On the left of a wheelchair, this piece carries the swivelling front fork outboard of the frame's leg.

Datum: swivel axis; x forward, y outward, z up from a plane 15 mm above the fork's crown.
- Two 6001 bearings (12 × 28 × 8 mm) at z 1 to 9 and 36 to 44. The stem's nut and end reach z 59.4.
- Leg: a flat face at y −38, from x 105 to 150. Its M8 screws are at x 116 and 138, z 15 and 47.
- A flat cover closes the top, held by two M3 screws at x 4, y 19 and x 125, y −10, and a stick-on reflector of 104 × 26 mm needs a flat outer face.
- Load: a 1 kN knock, 130 mm below the datum.
- Dirt and water from the floor.

300 are needed a year.

The bearings sit beside the leg and well behind it, so the piece is an arm with a boss at one end and a bolting face at the other. I mill it from 6061-T6, from both sides: at 300 a year a casting tool wouldn't pay, and the seats need machining anyway.

Both bearing seats open outward, 9 mm deep below and 24 mm deep above. A 24 mm bore between them leaves a 2 mm shoulder for each outer ring. The upper seat's depth hides the nut under the cover, so the block is 60 mm high.

A through pocket leaves two side walls about 6 mm thick. Over the full 60 mm height they take a fore-and-aft knock's 160 N m at 160,000 / 7200 = 22 MPa.

The M8 threads run 21 mm into solid metal behind the leg. The outer face is one long flat, with room for the reflector.

CAD program (FreeCAD, mm):

```python
"""Caster block left."""

import math
import FreeCAD as App
import Part
from FreeCAD import Vector

SEAT_PRESS = 0.01
BEAM_W = 25
BEAM_WALL = 2.4
BEAM_Y = 265
BEAM_IN = BEAM_Y - BEAM_W / 2
LEG_T, LEG_Y = 19.05, BEAM_IN + BEAM_WALL  # the leg's thickness, and its inner face, which lies against the inner wall of the frame's hollow beam
LEG_OUT = LEG_Y + LEG_T
LEG_FRONT = 880
LEG_HEEL = 835
BLOCK_BOLTS = [(x, z) for x in (846, 868) for z in (247, 279)]
STEM_X = 730
STEM_Y = 312
BLOCK_Z, BLOCK_H, BLOCK_BOSS = 232, 60, 24
LOWER_SEAT, UPPER_SEAT, BLOCK_COVER_BOLTS = 9, 24, [(4, 19), (125, -10)]
STEM_BEARING = 28 - SEAT_PRESS


def rounded(corners):
    """A face inside the corners (x, y, radius)."""
    points, arcs, ends = [Vector(x, y, 0) for x, y, _ in corners], [], []
    for k, corner in enumerate(corners):
        here, radius = points[k], corner[2]
        back = (points[k - 1] - here).normalize()
        on = (points[(k + 1) % len(points)] - here).normalize()
        half = back.getAngle(on) / 2
        reach = radius / math.tan(half)
        ends.append((here + back * reach, here + on * reach))
        middle = here + (back + on).normalize() * (radius / math.sin(half) - radius)
        arcs.append(Part.Arc(ends[-1][0], middle, ends[-1][1]).toShape())
    edges = []
    for arc, a, b in zip(arcs, ends, ends[1:] + ends[:1]):
        edges += [arc, Part.LineSegment(a[1], b[0]).toShape()]
    return Part.Face(Part.Wire(edges))


def bore(at, way, diameter, depth, point=0.8):
    """The room that a drill leaves, from a spot on a face along a direction. point: the drill's share of the diameter, less than 1 under a thread."""
    hole = Part.makeCylinder(diameter / 2, depth, at, way)
    tip = Part.makeCone(point * diameter / 2, 0, 0.3 * point * diameter, at + way * depth, way)
    return hole.fuse(tip)


BLOCK_BACK = LEG_OUT - STEM_Y
BLOCK_OUTLINE = [(-BLOCK_BOSS, 1 - BLOCK_BOSS, 22), (40, 1 - BLOCK_BOSS, 80), (LEG_HEEL - STEM_X - 12, BLOCK_BACK, 20), (LEG_FRONT - STEM_X - 1, BLOCK_BACK, 4), (LEG_FRONT - STEM_X - 1, 3, 18), (-BLOCK_BOSS, BLOCK_BOSS + 4, 22)]

block = rounded(BLOCK_OUTLINE).extrude(Vector(0, 0, BLOCK_H))
pocket = rounded([(20, -17, 7), (44, -18, 40), (98, -31, 7), (98, 4, 7), (20, 15, 7)])
block = block.cut(pocket.extrude(Vector(0, 0, BLOCK_H)))
block = block.cut(Part.makeCylinder(12, BLOCK_H))

# seats of two 6001 bearings
block = block.cut(Part.makeCylinder(STEM_BEARING / 2, LOWER_SEAT))
block = block.cut(Part.makeCylinder(STEM_BEARING / 2, UPPER_SEAT, Vector(0, 0, BLOCK_H - UPPER_SEAT)))

for x, z in BLOCK_BOLTS:
    block = block.cut(bore(Vector(x - STEM_X, BLOCK_BACK, z - BLOCK_Z), Vector(0, 1, 0), 8, 21))
for x, y in BLOCK_COVER_BOLTS:
    block = block.cut(bore(Vector(x, y, BLOCK_H), Vector(0, 0, -1), 3, 10))

result = block
Part.show(result)
```
